- Joins one arm tube of a drone to the metal node where two arms meet.
- Datum: the node's face, z=0, outward along the tube, mm.
- Node: round seat, 33 across and 12 deep, with a 26 passage for leads behind it.
- Tube: eight-sided, 24 × 28, corners cut by 6, thin-walled. It runs right through to the seat's floor and needs 0.2 of glue a side.
- One 4 mm rivet comes from below at z=-6, through node and tube.
- Load: a rotor lifts with 46 N, 446 from the node's face, so 20.5 N·m.
- Outdoors, in rain. 2,400 a year.

A round seat and an eight-sided tube need an adapter that is round outside and eight-sided inside. This one is turned from 6061-T6, and the hole, 24.4 × 28.4 mm, is broached. The hole goes right through, so the broach can pass.

The shank is 32.9 mm across for a thin bond in the seat, and stops 0.5 mm short of the floor. At the tube's corners it is only about 1 mm thick, but there the node backs it.

Outside the node there is no such backing, so a flange 46 mm across and 8 mm long carries on round the tube. It lengthens the bond to 19.5 mm and seats on the node's face, which sets the depth. Its outer edge is bevelled by 2 mm. A 4.1 mm hole in the shank lets the rivet lock the tube and clock the adapter.

The model, in build123d:

```python
"""Ferrule."""

import math
from build123d import *

GLUE, TUBE_GLUE = 0.1, 0.2  # room for glue: on the seat's diameter (0.05 a side), and on each side of the tube, where it takes up the tube's tolerance
RIVET_HOLE = 4.1
NODE_FACE = 28
FERRULE_D, FERRULE_L, FERRULE_SEAT_D, FERRULE_SEAT_L, FERRULE_RIVET = 46, 8, 33, 12, 22
LEAD_IN = 0.5
BRANCH = (24, 28, 6)
UP = (Align.CENTER, Align.CENTER, Align.MIN)


def both(half):
    """The corners of a symmetric outline from those at +x."""
    return [*half, *((-x, *rest) for x, *rest in half[::-1])]


def outline(corners, inset=0.0, plane=Plane.XY):
    """A face through corners (x, y) or (x, y, radius), given anticlockwise, with its edges moved in by inset."""
    points, turns, edges = [Vector(c[:2]) for c in corners], [], []
    for k, point in enumerate(points):
        into, out = (point - points[k - 1]).normalized(), (points[(k + 1) % len(points)] - point).normalized()
        turn = math.atan2(into.cross(out).Z, into.dot(out))
        corner = point + (Vector(-into.Y, into.X) - into * math.tan(turn / 2)) * inset
        radius = corners[k][2] - inset * math.copysign(1, turn) if any(corners[k][2:]) else 0
        reach = radius * math.tan(abs(turn) / 2)
        turns.append((corner - into * reach, into, corner + out * reach))
    for k, (start, way, end) in enumerate(turns):
        edges.append(Edge.make_line(turns[k - 1][2], start))
        if (end - start).length > 1e-6:
            edges.append(Edge.make_tangent_arc(start, way, end))
    return plane * Face(Wire(edges))


def octagon(width, height, corner):
    return both([(width / 2 - corner, -height / 2), (width / 2, corner - height / 2), (width / 2, height / 2 - corner),
                 (width / 2 - corner, height / 2)])


def turned(profile):
    """A solid of revolution about z from corners (diameter, z)."""
    with BuildPart() as solid:
        with BuildSketch(Plane.XZ):
            Polygon(*[(d / 2, z) for d, z in profile], align=None)
        revolve(axis=Axis.Z)
    return solid.part


seat, back = FERRULE_SEAT_D - GLUE, LEAD_IN - FERRULE_SEAT_L
with BuildPart() as ferrule:
    add(turned([(0, back), (seat - 0.6, back), (seat, back + 0.3), (seat, 0), (FERRULE_D - 2, 0), (FERRULE_D, 1), (FERRULE_D, FERRULE_L - 2),
                (FERRULE_D - 4, FERRULE_L), (0, FERRULE_L)]))
    extrude(outline(octagon(*BRANCH), -TUBE_GLUE), FERRULE_SEAT_L, both=True, mode=Mode.SUBTRACT)
    with Locations(Plane.XZ * Pos(0, FERRULE_RIVET - NODE_FACE)):
        Cylinder(RIVET_HOLE / 2, FERRULE_D, align=UP, mode=Mode.SUBTRACT)

result = ferrule.part
```
